- Needed: 80 a year, two for each robot floor track.
- It closes an opening in the track's floor, so that swarf and drips don't fall through at the free end.
- Datum: the bed's end face on its centreline, measured inward, in mm.
- End plate: stands against that face, and rises at least 25 above the end member's top.
- Side beams: inner faces 340 either side.
- Main floor: ends 210 in, its underside 19 above the end member's top. It lies on a cross tube, whose side is flush with that edge and reaches down to 61 below the member's top.
- End member: a tube from 3 to 153 in, its top flat from 11 to 145; the piece rests on it and may be screwed to it. Fillet welds join this member and the cross tube to the side beams all round.
- A pad 150 wide and 12 high stands on that member, from 25 to 85 in, and must stay free.
- A cable loop passes overhead, 25 above the member's top at its lowest.
- Load: its own weight and swarf.

Only the 57 mm between the end member and the main floor is really open, and nothing heavy rests there. A flat 2 mm DC01 sheet is enough, laser-cut and painted.

It measures 676 × 152 mm overall, which leaves 2 mm at each beam at its inner end. It starts 208 mm in from the bed's end, 2 mm short of the main floor's edge, and reaches outward to 56 mm. Most of it therefore lies on the end member, and the free strip overhangs its flat top by only 63 mm.

The welds between end member and beams reach about 5 mm in over the member's top. A plain rectangle would leave them only 2 mm and ride up on them, so both side edges are cut back by 6 mm, from the outer edge to 155 mm in, which leaves 8 mm beside each beam there. The two inner corners have a radius of 6 mm, to clear the cross tube's welds; 3 mm would leave only about 0.5 mm of air.

The sheet alone doesn't hold back drips. It leaves slits of 2 mm along the cross tube and at the beams inward of the cut-back, and one of 3 mm between the end member and the end plate. The 8 mm gaps end over the opening too, and drips can creep under the sheet from its outer edge and from round the pad. So once the sheet and the end plate are on, the slit at the end plate and the sheet's whole edge are sealed with an oil-resistant polyurethane sealant, which also fills the inner ends of the 8 mm gaps. It must leave the pad's top and sides free, and be renewed whenever the sheet or the end plate has been off.

The pad stands in the way of the outer edge, so I cut an open notch there, 166 mm wide and 37 mm deep. It clears the pad by 8 mm on its three sides.

Four 6.6 mm holes take M6 screws into the member, two near each beam. Low button heads stay well under the cable loop.

The part in CadQuery (millimetres):

```python
"""End pan. Closes the floor at a free end of the bed, round the pad. Its origin lies on the end member's top, 132 in from the bed's end face; +Y looks outward, toward that face. Once it is fitted, its whole edge is sealed."""

import cadquery as cq

CLEAR = {4: 4.5, 5: 5.5, 6: 6.6, 8: 9, 10: 11, 12: 13.5, 16: 18, 20: 22}  # ISO 273 clearance holes
END_PAN_Y, END_PAN_L, END_PAN_GAP = 132, 152, 8
END_PAN_HOLES = [(x, y) for x in (-305, 305) for y in (-3, 58)]
PAN_W = 676
EDGE_CUT_W, EDGE_CUT_L = 6, 99  # at each side, from the outer edge inward: clears the welds on the end member's top
INNER_R = 6  # clears the cross tube's welds
FLOOR_PAD_W = 150
FLOOR_PAD_L = 60
PAD_Y = 55  # from the bed's end face to the pad's middle
SHEET_T = 2

edge_cuts = (
    cq.Workplane("XY")
    .pushPoints([(side * PAN_W / 2, END_PAN_L / 2) for side in (-1, 1)])
    .rect(2 * EDGE_CUT_W, 2 * EDGE_CUT_L)
    .extrude(SHEET_T)
)

pad_cut = (
    cq.Workplane("XY")
    .center(0, END_PAN_Y - PAD_Y)
    .rect(FLOOR_PAD_W + 2 * END_PAN_GAP, FLOOR_PAD_L + 2 * END_PAN_GAP)
    .extrude(SHEET_T)
    .edges("|Z")
    .fillet(3)
)

pan = (
    cq.Workplane("XY")
    .rect(PAN_W, END_PAN_L)
    .extrude(SHEET_T)
    .cut(edge_cuts)
    .edges("|Z").edges("<Y").fillet(INNER_R)
    .edges("|Z").edges(">Y").fillet(3)
    .cut(pad_cut)
    .faces(">Z").workplane(origin=(0, 0, 0))
    .pushPoints(END_PAN_HOLES)
    .hole(CLEAR[6])
)

result = pan
```
